Right-handed office scissors need the blade that three fingers work, 500,000 a year, for paper, card and tape in damp hands. Measure from the pivot centre, with y toward the tips and z = 0 on the face that slides on the other blade. It turns on a 4.9 mm post. When shut, the other cutting edge runs from (-8.5, 0) to (-7.8, 120), and the edges must have passed by 1 to 3 mm at the tips, which must not be needle-sharp. Wide open, a stop meets this blade's back, which must be straight at x = -9 from y = 12 to 20. A plastic handle is moulded round the rear: its boss has a radius of 11.7 mm, and its mould closes on flat steel out to 14 mm. Behind the boss the handle has room for steel from x = -8 to 10 back to y = -30, widening to x = 13 at y = -43, then only from x = -9.2 to -4 down to y = -58. A 150 N squeeze acts 72 mm behind the pivot.

I stamp the blade from 2 mm 420 stainless strip, harden it to about 54 HRC and grind it: it must hold an edge and not rust. The pivot hole is 5 mm, 0.1 mm over the post. The blade is about 17 mm wide there, so the full 150 x 72 = 10.8 N·m gives only about 110 MPa beside the hole.

The cutting edge runs from (8.5, 0) to (-6, 120) and passes the other by 1.8 mm at the tip. An 18 degree bevel about 4 mm wide thins the blade, and a narrow 60 degree one forms the edge. Both run out more than 14 mm ahead of the pivot, beyond the flat that the mould needs. The back is clipped from y = 109 and the tip's corners are rounded.

Made flat, the blade would not press its edge on the other blade and would fold paper toward the tip. So I have it made with an even curve toward the other from the pivot on, 0.5 mm at the tip. The stamping press sets the curve, and it is checked on the finished blade, as hardening and grinding can shift it. At 14 mm from the pivot it comes to less than 0.01 mm, so the mould still closes on flat steel. The model shows the blade as it sits, sprung flat against the other, and notes the bow.

Behind the pivot, two 4 mm holes lock the handle: the plastic fills the one at y = -17 from the front, short of the sliding face, and passes right through the one at y = -31. A spur runs on to y = -56 in the narrow space, so that steel carries the squeeze well into the loop.

The model, in CadQuery:

```python
"""Front blade."""

import math

import cadquery as cq

blade_length = 120
blade_t = 2
bow = 0.5  # at the tip: made with an even curve toward the other blade (-Z) from the pivot on, so that the edges press; drawn as it sits, sprung flat
spine_x = -9
front_edge = [(8.5, 0), (-6, blade_length)]
tang_spur = [(-6.5, -30, 20), (-8.7, -48, 20), (-8.3, -56, 1.2), (-5.8, -56, 1.2), (-4.4, -41.5, 6)]  # carries the squeeze out of the finger loop's inner bar
front_tang = [(spine_x, 0, 10), (-6.5, -9, 10), *tang_spur, (2, -39.5, 5), (11.5, -42.5, 1.5), (8, -26, 20), (7.5, -9, 10)]
front_outline = [(*front_edge[0], 10), (*front_edge[1], 1.1), (-7.8, blade_length, 1.1), (-12.5, 109, 4), (spine_x, 26, 50), *front_tang]
key_d = 4
front_keys = [(0.5, -17), (1, -31)]
bevels = [(0.7, 18, 19.5), (0, 60, 16.5)]  # the wide face, then the cutting edge: height at the edge, angle, start
run_out_r = 1
pivot_d = 5


def blade(outline, keys, edge):
    """A blade on one side of the shear plane, bevelled on its outer face."""
    heel, tip = (cq.Vector(x, y, 0) for x, y in edge)

    blank = cq.Sketch().face(cq.Wire.makePolygon([cq.Vector(x, y, 0) for x, y, _ in outline], close=True))
    for x, y, r in outline:
        blank = blank.reset().vertices(cq.selectors.NearestToPointSelector((x, y, 0))).fillet(r)
    blank = (
        blank.reset()
        .circle(pivot_d / 2, mode="s")
        .push(keys)
        .circle(key_d / 2, mode="s")
        .reset()
    )
    piece = cq.Workplane("XY").placeSketch(blank).extrude(blade_t)

    for land, angle, start in bevels:
        low, high = land - 0.1, blade_t + 0.1
        low_d, high_d = (2 * (run_out_r + (z - land) / math.tan(math.radians(angle))) for z in (low, high))
        bevel = (
            cq.Workplane(cq.Plane(heel + cq.Vector(0, 0, low), tip - heel, cq.Vector(0, 0, 1)))
            .center(start + blade_length / 2, -run_out_r)
            .slot2D(blade_length + low_d, low_d)
            .workplane(offset=high - low)
            .slot2D(blade_length + high_d, high_d)
            .loft(ruled=True)
        )
        piece = piece.cut(bevel)
    return piece


result = blade(front_outline, front_keys, front_edge)
```
